A green navigation light must face forward from the leading edge of a drone's right wing. The light is bought: a dome 20 mm across on a stem 14 mm across and 4.8 mm long, with a thin lead at the back.

At the light's station the leading edge sweeps back about 9.6 degrees. Ten millimetres behind the edge, the wing reaches about 9 mm above the chord plane and 6 mm below it. The light's axis lies in the chord plane. The thin wing skin may have only a 7 mm notch for the lead. The piece sits outside in a 20 m/s airflow, in sun and rain, and 30 are needed each year.

The seat must fit a swept, cambered edge, which is a shape for printing. I sinter it from PA12 and paint it with the wing.

The body is round and 20 mm across, so it continues the dome without a step. Its front face stands 10 mm ahead of the leading edge. The 5 mm pocket for the stem then lies wholly in front of the skin, and only a 6 mm lead hole goes on to the notch. The pocket is 14.3 mm wide for glue, which leaves a wall of nearly 3 mm.

At the back the wing's own shape is cut out of the body with a thin glue gap, so it sits as a saddle and finds its own angle. Above, it runs out into the thicker upper surface. Below, I end it 26 mm behind the face, where about 2 mm still stands proud. Further aft it would only thin to a fragile edge.

CAD program (CadQuery, mm):

```python
"""Right light housing, in the wing's frame: x = 0 is the aircraft's middle and the right wing runs toward -x, y is aft, z up from the chord plane.
The middle of the housing's front face lies at (-1800, 122, 0)."""

import math
import cadquery as cq

BOND = 0.15  # glue line between bonded pieces
WING_LEAD = [(1400, 56), (1750, 123), (1900, 151), (2020, 192)]  # the leading edge on both sides of the light
WING_TRAIL = 358
WING_FOIL = {1: (0.205, 0.205, 0.205), -1: (0.14, 0.045, 0.02)}  # upper and lower surface: weights at nose, middle and tail
WING_EDGE = 0.5  # half the trailing edge's thickness
LIGHT_S, LIGHT_D, LIGHT_Y, LIGHT_STEM = 1800, 20, 122, 14
GLUED = 2 * BOND  # on the diameter of a printed hole that something is bonded into


def leading_edge(s):
    """The leading edge's y, on a curve that passes through the given points and never overshoots them."""
    r0, r1, r2 = [(b[1] - a[1]) / (b[0] - a[0]) for a, b in zip(WING_LEAD, WING_LEAD[1:])]
    p, q = 2 * r0 * r1 / (r0 + r1), 2 * r1 * r2 / (r1 + r2)
    (s0, a), (s1, b) = WING_LEAD[1:3]
    h = s1 - s0
    t = (s - s0) / h
    return (1 + 2 * t) * (1 - t) ** 2 * a + t * (1 - t) ** 2 * h * p + t * t * (3 - 2 * t) * b + t * t * (t - 1) * h * q


def height(s, y, side, inset=0.0):
    """Of the upper (1) or lower (-1) surface, or of a surface that lies inset under it."""
    if inset:
        slope = (height(s, y + 0.05, side) - height(s, y - 0.05, side)) * 10
        return height(s, y, side) - side * inset * math.hypot(1, slope)
    lead = leading_edge(s)
    chord = WING_TRAIL - lead
    u, (a, b, c) = max((y - lead) / chord, 0), WING_FOIL[side]
    weight = a * (1 - u) ** 2 + 2 * b * u * (1 - u) + c * u * u
    return side * (chord * math.sqrt(u) * (1 - u) * weight + WING_EDGE * u)


def run(s, side, inset, front, back):
    """Points of a surface, from front behind the leading edge to y = back."""
    lead = leading_edge(s)
    v0, v1 = math.sqrt(front), math.sqrt(back - lead)
    ys = [lead + (v0 + (v1 - v0) * k / 14) ** 2 for k in range(15)]
    return [(y, height(s, y, side, inset)) for y in ys]


def section(s, inset, front, back):
    upper = run(s, 1, inset, front, back)
    lower = run(s, -1, inset, front, back)[::-1]
    marks = list(range(15))
    return (
        cq.Workplane("YZ", origin=(s, 0, 0))
        .spline(upper, parameters=marks)
        .lineTo(*lower[0])
        .spline(lower[1:], parameters=marks, includeCurrent=True)
        .close()
        .val()
    )


def make_left_light_housing():
    housing = (
        cq.Workplane("XY", origin=(LIGHT_S, LIGHT_Y, 0))
        .moveTo(0, 0)
        .lineTo(LIGHT_D / 2, 0)
        .lineTo(LIGHT_D / 2, 14)
        .tangentArcPoint((5, 48), relative=False)
        .lineTo(0, 48)
        .close()
        .revolve(360, (0, 0), (0, 1))
    )
    wing = cq.Solid.makeLoft([section(s, -BOND / 2, 0.25, 250) for s in (LIGHT_S - 20, LIGHT_S + 20)])
    housing = housing.cut(cq.Workplane(obj=wing).translate((0, -0.4, 0)))

    front = cq.Workplane("XZ", origin=(LIGHT_S, LIGHT_Y - 1, 0))
    stem = front.circle((LIGHT_STEM + GLUED) / 2).extrude(-6)
    cable = front.circle(6 / 2).extrude(-17)
    tail = cq.Workplane("XY", origin=(LIGHT_S, LIGHT_Y + 26, 0)).box(30, 24, 30, centered=(True, False, True))
    return housing.cut(stem).cut(cable).cut(tail)


result = make_left_light_housing().mirror("YZ")
```
